- Double gear in a toy's gearbox. It takes the drive from one parallel axis and hands it back to a wheel on the same axis, 12 mm away.
- Datum: the shoulder of the nylon spigot that it runs on.
- Spigot: 4.30 mm at the shoulder, tapering 0.6° a side. A thrust collar faces the shoulder at 7.3 mm.
- Input: an 11-tooth pinion, module 0.5, shifted out 0.3 module, within reach up to 2.5 mm. Reduction about 3.4.
- Output: a wheel at 5.2 to 6.8 mm. Reduction about 2.4; its tooth number is open.
- The case allows a 10.2 mm radius. Crown teeth turn 0.9 mm behind the shoulder's plane.
- Stall torque 27 mN·m; about 1,020 rpm, with the spigot turning the same way at 125.
- Greased. 20,000 a year.

The thick spigot is the difficulty: the small gear must fit round it and keep a wall.

- **Small gear:** 14 teeth, driving 34. An 11-tooth gear has a root radius of 2.2 mm, and the bore's is about 2.19, so nothing would be left. With 14 teeth shifted out 0.45 module the root is at 3.03 mm and the wall is 0.84 mm.
- **Large gear:** 37 teeth, 1.9 mm wide. 11 + 37 and 14 + 34 both give the 12 mm centre distance.
- **Bore:** tapered like the spigot, so the play is 0.12 mm along its whole length and the mould still releases.
- **Length:** 7.1 mm between faces 7.3 mm apart, for 0.2 mm of end play.
- **Material and process:** moulded acetal, which runs well on nylon. The sprue is on the wheel's back, where there is 1 mm of air to the crown's teeth.

CAD program (build123d, mm):

```python
"""First idler. Runs on the round spigot of the shaft's bush.
The spigot's shoulder lies at z = -1.3, and z points from it toward the thrust collar."""

import math
from build123d import *

BORE_DRAFT = 0.6
FINE_PLAY, THRUST_PLAY = 0.12, 0.1  # running fits: on the diameter, and endways at each end
LEAD_IN = 0.3
PRESSURE_ANGLE = 20
BOX_M = 0.5
PINION_TEETH = 10
SMALL_TEETH, WHEEL_TEETH = 11, 37  # the first and the last spur stage
WIDE_TEETH, SECOND_TEETH = 14, 34  # the stage between them, whose pinion has room for the bush
BOX_SHIFT, WIDE_SHIFT, BOX_BACKLASH = 0.3, 0.45, 0.05
LONG_TOOTH = 0.2  # modules added to the wheels' tips: the contact ratio is 1.5, and 1.2 with all play taken up
FIRST_IDLER = (-1.2, 0.7, 5.9)
BUSH_SPIGOT_D = 4.3


def toward(start, length, angle):
    return (start[0] + length * math.cos(math.radians(angle)), start[1] + length * math.sin(math.radians(angle)))


def slope(angle):
    return math.tan(math.radians(angle))


def involute(angle):
    return math.tan(angle) - angle


def seat(d, depth, taper=0):
    """The room of a hole from z = 0 down, with a lead-in; it has its size at the bottom."""
    mouth_r = d / 2 + depth * slope(taper)
    with BuildPart() as part:
        with BuildSketch(Plane.XZ):
            Polygon((0, 0), (0, -depth), (d / 2, -depth), (mouth_r, -LEAD_IN), (mouth_r + LEAD_IN, 0), align=None)
        revolve(axis=Axis.Z)
    return part.part


def root_radius(module, count, shift, dedendum=1.25):
    return module * (count / 2 + shift - dedendum)


def tooth(module, count, shift, backlash, addendum=1, dedendum=1.25):
    """An involute tooth's outline on +x."""
    alpha, pitch_r = math.radians(PRESSURE_ANGLE), module * count / 2
    base_r, root_r, tip_r = pitch_r * math.cos(alpha), root_radius(module, count, shift, dedendum), pitch_r + module * (shift + addendum)
    thickness = module * (math.pi / 2 + 2 * shift * math.tan(alpha)) - backlash
    start_r = max(base_r, root_r)
    radii = [start_r, 0.6 * start_r + 0.4 * tip_r, tip_r]
    halves = [math.degrees(thickness / (2 * pitch_r) + involute(alpha) - involute(math.acos(base_r / r))) for r in radii]
    flanks = [[toward((0, 0), r, way * half) for r, half in zip(radii, halves)] for way in (-1, 1)]
    feet = [toward((0, 0), root_r - 0.2, way * halves[0]) for way in (-1, 1)]
    with BuildSketch() as outline:
        with BuildLine():
            Polyline(flanks[1][0], feet[1], feet[0], flanks[0][0])
            ThreePointArc(flanks[0])
            Line(flanks[0][-1], flanks[1][-1])
            ThreePointArc(flanks[1][::-1])
        make_face()
    return outline.sketch


TOOTH_FORMS = {  # shift, addendum and dedendum; each wheel is shifted in as far as its pinion is shifted out
    PINION_TEETH: (BOX_SHIFT, 1, 1.25),
    SMALL_TEETH: (BOX_SHIFT, 1, 1.2 + LONG_TOOTH), WHEEL_TEETH: (-BOX_SHIFT, 1 + LONG_TOOTH, 1.25),
    WIDE_TEETH: (WIDE_SHIFT, 1, 1.2 + LONG_TOOTH), SECOND_TEETH: (-WIDE_SHIFT, 1 + LONG_TOOTH, 1.25),
}
BUSH_SHOULDER = FIRST_IDLER[0] - THRUST_PLAY
FIRST_BORE = BUSH_SPIGOT_D + FINE_PLAY - 2 * (FIRST_IDLER[2] - BUSH_SHOULDER) * slope(BORE_DRAFT)  # drafted like the spigot that it runs on


def teeth(count):
    shift, addendum, dedendum = TOOTH_FORMS[count]
    with BuildSketch() as outline:
        Circle(root_radius(BOX_M, count, shift, dedendum))
        with PolarLocations(0, count):
            add(tooth(BOX_M, count, shift, BOX_BACKLASH, addendum, dedendum))
    return outline.sketch


levels = FIRST_IDLER
wheel = WHEEL_TEETH
pinion = WIDE_TEETH
bore = FIRST_BORE
taper = BORE_DRAFT

back, face, end = levels
with BuildPart() as gear:
    with BuildSketch(Plane.XY.offset(back)):
        add(teeth(wheel))
    extrude(amount=face - back)
    with BuildSketch(Plane.XY.offset(face)):
        add(teeth(pinion))
    extrude(amount=end - face)
    with Locations(Pos(Z=back) * Rot(X=180)):
        add(seat(bore, end - back, taper), mode=Mode.SUBTRACT)

result = gear.part
```
